Inside a welding torch's neck one part carries current, gas and wire forward together. Datum is its rear end.

The rear end sits in a brass plug, in a bore of 10.1 mm, 10 mm deep, and is never taken out. In front a brass gas diffuser screws on with an M10 × 1 inside thread, which starts at 162 mm and ends at 172.1 mm. Behind the thread's end its bore is 9 mm, with a flat shoulder at 174 mm. The diffuser is tightened with a spanner and must not work loose, since the current passes there.

A steel sheath with a 16 mm bore surrounds the part and must not be touched. A 4 mm wire liner runs through the middle, with the gas flowing round it. Current is up to 300 A, and the front gets hot. Fifty a year.

I cut it from copper tube, 10 mm outside and 6 mm inside, so only the front end needs turning and threading. The section is 50 mm², or 6 A/mm² at 300 A. Over 174 mm that is about 0.06 mΩ, and 5 W of heat.

The 6 mm bore leaves 16 mm² round the liner for the gas. Outside, 3 mm of air remain to the sheath. The rear end is silver brazed into its plug, which makes a joint that carries current well and stands the heat.

At the front the M10 × 1 thread ends 3.5 mm short of the tip. There a plain nose of 8.6 mm enters the diffuser's 9 mm bore and meets its shoulder. Tightening draws the diffuser down on the nose, so the thread stays under tension and its flanks stay in contact. Without that stop, the thread that carries the current could work loose. A small cone leads from nose to thread.

The part in build123d (millimetres):

```python
"""Neck conductor. Its rear end, the datum, lies at z = -36, and it runs forward along -z to its tip at z = -210."""

from functools import cache
from build123d import *

GAS_WAY = 6
CONDUCTOR = (10, -36, -210)
CONDUCTOR_NOSE = (8.6, 3.5)


def section(*corners):
    """Half section of a round piece, from its corners (diameter, z). A third number chamfers that corner, or rounds it if negative."""
    with BuildSketch(Plane.XZ) as half:
        Polygon(*[(d / 2, z) for d, z, *_ in corners], align=None)
        for d, z, size in (corner for corner in corners if len(corner) == 3):
            vertex = half.vertices().sort_by_distance((d / 2, z, 0))[0]
            if size > 0:
                chamfer(vertex, size)
            else:
                fillet(vertex, -size)
    return half.sketch


@cache
def make_neck_conductor():
    (d, top, end), (nose, length) = CONDUCTOR, CONDUCTOR_NOSE
    with BuildPart() as conductor:
        revolve(section((GAS_WAY, end), (nose, end), (nose, end + length - (d - nose) / 2), (d, end + length), (d, top), (GAS_WAY, top)), Axis.Z)
    return conductor.part


result = make_neck_conductor()
```
